- Job: the top of a vehicle's rear cabinet, seen from above by everyone who passes.
- Datum: inner face of the removable wall toward the load bay, on the centreline, at the cabinet's top.
- The opening is 264 mm long and 597 wide, between the 1.5 mm side sheets and the front sheet. Its two far corners are rounded to 22.5 mm.
- A frame of 30 mm square tube lies beneath, along the bay side, 1.5 mm below the top.
- Two steel blocks in the frame, 16 from the datum and ±283.5 across, have M12 threads for lifting eyes. Plugs fill them flush in normal use.
- The hoist's load goes into the blocks. The roof bears only a hand or a tool.
- No gaps or proud edges.
- 60 a year.

A folded lid would show a step or a gap all round, so the roof is a flat sheet set into the opening. Its side and front edges are welded to the surrounding sheets and ground flush before coating. The bay edge only meets the wall, which must still come off.

DC01 at 1.5 mm matches both the neighbouring sheets, which makes the edge weld easy, and the depth of the frame beneath, so the top comes out level. The frame supports the bay side, and the welds hold the other edges.

The blank is 264 × 597 mm with two 22.5 mm corners, laser cut to fit. It needs no bends and no tooling. Two 13.5 mm holes over the blocks let M12 eyes screw straight into the frame, so the sheet takes no part in lifting.

CAD program (build123d, mm):

```python
"""Rear roof. x runs from the datum away from the load bay; z = 0 is the sheet's underside, 1.5 below the datum."""

from build123d import *

HALF_W = 300
BROW_X = 565
CORNER_R = 24
REAR_BAY = 298
SKIN = 1.5
TUBE = 30
EYE_THREAD = 12
RIVET_HEAD = 1
POST_Y, POST_IN = HALF_W - SKIN - TUBE / 2, SKIN + RIVET_HEAD
CLEAR = {3: 3.4, 4: 4.5, 5: 5.5, 6: 6.6, 8: 9, 10: 11, 12: 13.5}
HIGH = (Align.CENTER, Align.CENTER, Align.MAX)
SIDES = (-1, 1)


def bore(d, depth):
    Cylinder(d / 2, depth, align=HIGH, mode=Mode.SUBTRACT)


def nose(length, half, r):
    """A plan from x = 0 to length, with its two far corners rounded."""
    with BuildSketch() as plan:
        Rectangle(length, 2 * half, align=(Align.MIN, Align.CENTER))
        fillet(plan.vertices().group_by(Axis.X)[-1], r)
    return plan.sketch


bay = REAR_BAY

with BuildPart() as sheet:
    extrude(nose(BROW_X - bay - 2 * SKIN, HALF_W - SKIN, CORNER_R - SKIN), amount=SKIN)
    with Locations(*[(POST_IN + TUBE / 2 - SKIN, s * POST_Y, SKIN) for s in SIDES]):
        bore(CLEAR[EYE_THREAD], SKIN)

result = sheet.part
```
